Behind each of the two cell modules in a home battery, a member on the inside of the cabinet's thin back sheet must stiffen that sheet, back up the cells and hold the module's head. The module's back face stands 16.1 mm in front of the sheet; by height above the floor its cell stack runs from 132 to 721 mm, and its head takes two M6 bolts, put in from the front at 761 mm, 30 mm either side of the module's centreline, whose ends reach 7.8 mm behind the module's back face. A floor beam below has its top at 105 mm and cooling slots begin 78 mm to one side of the centreline; a 15 g shock makes the eight 5.6 kg cells push with 6.6 kN backward, or pull about half of that forward on the head bolts, and 4,000 pieces are needed a year.

A hat section does all three jobs: its crest meets the module, its walls give the back sheet depth, and its brims are spot-welded to that sheet. It is laser-cut from 1.9 mm DC01 and folded four times.

The crest is 100 mm wide and stands 16.1 mm off the sheet, so the cells rest against it along the whole stack. The brims are 16 mm wide and end 66 mm from the centreline, 12 mm short of the cooling slots.

Two 8.7 mm holes near the top take M6 press nuts behind the crest. In a forward shock each bolt pulls with 3.3/2 = 1.65 kN, and this draws the nut onto the sheet instead of out of it. Behind the crest there are 14.2 mm free, enough for the 4 mm nuts and the bolt ends.

The rail is 660 mm long. It starts 7 mm above the floor beam and ends 11 mm above the bolts.

The part in FreeCAD (millimetres):

```python
"""Back rail. Hat section behind a module.

x runs backward from the middle of the cabinet's depth, y sideways from the module's centreline, and z up from the floor.
"""

import math

import FreeCAD as App
import Part
from FreeCAD import Vector

RIGHT, LEFT = -1, 1
SIDES = (RIGHT, LEFT)
UP = Vector(0, 0, 1)
THIN = 1.52
WALL = 1.9
MEDIUM = 2.28
THICK = 3.04
BEND = {THIN: 2, WALL: 2, MEDIUM: 2.5, THICK: 3.5}
CLINCH = {3: (4.2, 6.3, 1.5), 4: (5.4, 7.9, 2), 6: (8.7, 11, 4)}  # shank, body, height
CLINCH_HOLE = {d: sizes[0] for d, sizes in CLINCH.items()}
DEPTH = 276
BACK_X = DEPTH / 2
IN_X = BACK_X - WALL
STIFFENER_TOP = 105
RAIL_X, RAIL_W, RAIL_BRIM, RAIL_Z = 120, 100, 16, (112, 772)
CELL_T = 71.7
CELLS = 8  # in each of two modules
SEPARATOR_T = 0.5
PAD_FITTED = 1.5
CELL_PITCH = CELL_T + SEPARATOR_T + PAD_FITTED
END_FLANGE = 27
STACK_Z = STIFFENER_TOP + END_FLANGE
CELL_Z = [STACK_Z + SEPARATOR_T + CELL_T / 2 + k * CELL_PITCH for k in range(CELLS)]
STACK_TOP = CELL_Z[-1] + CELL_T / 2 + SEPARATOR_T
HEAD_BOLT_Z = STACK_TOP + 40
HEAD_BOLT_PITCH = 60


def outline(z, points):
    """A polygon; a third number rounds that corner."""
    corners = [Vector(p[0], p[1], z) for p in points]
    bends = []
    for i, point in enumerate(points):
        corner = corners[i]
        if len(point) < 3:
            bends.append([corner])
            continue
        radius = point[2]
        back = (corners[i - 1] - corner).normalize()
        ahead = (corners[(i + 1) % len(corners)] - corner).normalize()
        half_angle = back.getAngle(ahead) / 2
        setback = radius / math.tan(half_angle)
        middle = corner + (back + ahead).normalize() * (radius / math.sin(half_angle) - radius)
        bends.append([corner + back * setback, middle, corner + ahead * setback])
    edges = []
    for i, bend in enumerate(bends):
        edges.append(Part.LineSegment(bends[i - 1][-1], bend[0]).toShape())
        if len(bend) == 3:
            edges.append(Part.Arc(*bend).toShape())
    return Part.Face(Part.Wire(edges))


def folded(z, path, t):
    """Section of bent sheet: one face follows the path, and the metal lies to its left."""
    radius = BEND[t]
    ways = [(Vector(*b, 0) - Vector(*a, 0)).normalize() for a, b in zip(path, path[1:])]
    near, far = [], []
    for point, before, after in zip(path, [ways[0], *ways], [*ways, ways[-1]]):
        mitre = Vector(*point, 0) + UP.cross(before + after) * (t / (1 + before.dot(after)))
        turn = before.cross(after).z
        if abs(turn) < 1e-9:
            near.append(point)
            far.append((mitre.x, mitre.y))
        else:
            radii = (radius + t, radius) if turn > 0 else (radius, radius + t)
            near.append((*point, radii[0]))
            far.append((mitre.x, mitre.y, radii[1]))
    return outline(z, near + far[::-1])


def holes(shape, x, spots, d, reach=5):
    """Cuts round holes to both sides of the plane."""
    for y, z in spots:
        shape = shape.cut(Part.makeCylinder(d / 2, 2 * reach, Vector(x - reach, y, z), Vector(1, 0, 0)))
    return shape


half, brim = RAIL_W / 2 - WALL, RAIL_W / 2 + RAIL_BRIM
path = [(IN_X, -brim), (IN_X, -half), (RAIL_X + WALL, -half), (RAIL_X + WALL, half), (IN_X, half), (IN_X, brim)]
rail = folded(RAIL_Z[0], path, WALL).extrude(Vector(0, 0, RAIL_Z[1] - RAIL_Z[0]))
rail = holes(rail, RAIL_X, [(i * HEAD_BOLT_PITCH / 2, HEAD_BOLT_Z) for i in SIDES], CLINCH_HOLE[6])

result = rail
Part.show(result)
```
